Core of a prosthetic finger's last segment, between its middle joint and a plastic fingertip. Origin at the joint axis; y to the back, z to the tip.
- Swings 100° in a fork 8.4 mm wide, on a 3 mm axle, with 0.2 mm of side play. Two bronze bushes are pressed in: 4.03 mm outside, 2.8 mm long, flange 5 × 0.5.
- A 3 mm thick link in the middle plane pulls with up to 170 N on a 2 × 8 mm pin at y -6.5, z 7. It runs past the joint on the palm side, beyond y -4.2.
- The fingertip slides on from the tip and is held by one M2 screw from the palm at z 18. A push of 32 N acts on it at z 30.
- It must end below z 25, inside the fingertip.
- 400 a year.

The link's pull and the joint's bushes need metal, and the profile is the same right across, so it is milled from 7075-T6: outline and bores from one side, then faced to 8 mm and slotted.

The bush flanges sit in recesses 0.4 mm deep and stand 0.1 mm proud each side. That makes 8.2 mm in the 8.4 mm fork, and bronze takes the rubbing.

A 3.2 mm slot from the palm side lets the link through and leaves two ears, 2.4 mm thick. On the 2 mm pin they bear 170 / (2 × 4.8) = 18 MPa.

Toward the tip runs a tang, 8 × 5.5 mm, to z 23. Near its root the push of 32 N makes 0.7 N m, about 17 MPa. The tang's flat sides keep the fingertip from turning, so one M2 thread at z 18 is enough.

The model, in FreeCAD:

```python
"""Distal bone."""

import math
import FreeCAD as App
import Part
from FreeCAD import Vector

CRANK = (-6.5, 7)                      # link pin in the distal bone: y, z from the middle joint
PIN_D = 2
BUSH_D = 4
LIGHT_PRESS = 0.02
PIN_HOLE_D = PIN_D - LIGHT_PRESS       # reamed under size for the hardened dowel pins
BUSH_FLANGE = (5, 0.5)
BONE_PROUD = 0.1
BUSH_RECESS_D = BUSH_FLANGE[0] + 0.1
PIN_LEAD_IN = 0.2
LINK_SLOT = 3.2
BONE_SLOT_FLOOR = -4.2
BONE_WIDTH = 8
BONE_HUB_R = 4.5
BONE_EAR_R = 2.3
TANG = (-3, 2.5)
TANG_END = 23
PAD_SCREW_Z = 18


def polar(r, degrees):
    """A point in the side view, from y towards z."""
    return Vector(0, r * math.cos(math.radians(degrees)), r * math.sin(math.radians(degrees)))


def block(x, y, z):
    """A box between the given pairs of coordinates."""
    return Part.makeBox(x[1] - x[0], y[1] - y[0], z[1] - z[0], Vector(x[0], y[0], z[0]))


def rod(d, start, way, length):
    return Part.makeCylinder(d / 2, length, start, way)


def lead_in(d, start, way):
    """A cone that narrows to the diameter of a hole."""
    return Part.makeCone(d / 2 + PIN_LEAD_IN, d / 2, PIN_LEAD_IN, start, way)


def pin_hole(d, start, way, length):
    """A dowel's hole, with a lead-in where it starts."""
    return rod(d, start, way, length).fuse(lead_in(d, start, way))


def bush_seat(face, way, proud):
    """The recess of a bush's flange in the face at this point, and the lead-in of the bore under it."""
    floor = BUSH_FLANGE[1] - proud
    return rod(BUSH_RECESS_D, face, way, floor).fuse(lead_in(BUSH_D, face + way * floor, way))


def across(face, half):
    """A side profile (drawn in y and z) extruded to each side of x = 0."""
    return face.translated(Vector(-half, 0, 0)).extrude(Vector(2 * half, 0, 0))


def leaves_circle(centre, start, end):
    """Where the line from start, a point on the circle, to end comes out of the circle."""
    way = (end - start).normalize()
    return start - way * (2 * (start - centre).dot(way))


def edges_at(shape, points):
    """The edges with their middles at these points."""
    return [e for e in shape.Edges if any(e.CenterOfMass.distanceToPoint(p) < 0.01 for p in points)]


def bone_outline():
    hub = Vector(0, 0, 0)
    ear = Vector(0, *CRANK)
    hub_back = polar(BONE_HUB_R, 208)
    shoulder = Vector(0, TANG[1], 10)
    hub_front = leaves_circle(hub, polar(BONE_HUB_R, 10), shoulder)
    ear_top = ear + Vector(0, 0, BONE_EAR_R)
    ear_back = leaves_circle(ear, ear + polar(BONE_EAR_R, 208), hub_back)
    tang = [hub_front, shoulder, Vector(0, TANG[1], TANG_END), Vector(0, TANG[0], TANG_END),
            Vector(0, TANG[0], CRANK[1] + BONE_EAR_R), ear_top]
    edges = [Part.Arc(hub_back, polar(BONE_HUB_R, 290), hub_front).toShape()]
    edges += [Part.LineSegment(a, b).toShape() for a, b in zip(tang, tang[1:])]
    edges += [Part.Arc(ear_top, ear + polar(BONE_EAR_R, 150), ear_back).toShape(),
              Part.LineSegment(ear_back, hub_back).toShape()]
    return Part.Face(Part.Wire(edges))


bone = across(bone_outline(), BONE_WIDTH / 2)
bone = bone.makeFillet(1, edges_at(bone, [Vector(0, y, TANG_END) for y in TANG]))
bone = bone.makeFillet(1.6, edges_at(bone, [Vector(0, TANG[0], CRANK[1] + BONE_EAR_R)]))

bone = bone.cut(block((-LINK_SLOT / 2, LINK_SLOT / 2), (-10, BONE_SLOT_FLOOR), (-5, 12)))
bone = bone.cut(rod(BUSH_D, Vector(-5, 0, 0), Vector(1, 0, 0), 10))
for side in (1, -1):
    bone = bone.cut(bush_seat(Vector(side * BONE_WIDTH / 2, 0, 0), Vector(-side, 0, 0), BONE_PROUD))
bone = bone.cut(pin_hole(PIN_HOLE_D, Vector(BONE_WIDTH / 2, *CRANK), Vector(-1, 0, 0), BONE_WIDTH))
bone = bone.cut(rod(2, Vector(0, -5, PAD_SCREW_Z), Vector(0, 1, 0), 10))

result = bone.removeSplitter()
Part.show(result)
```
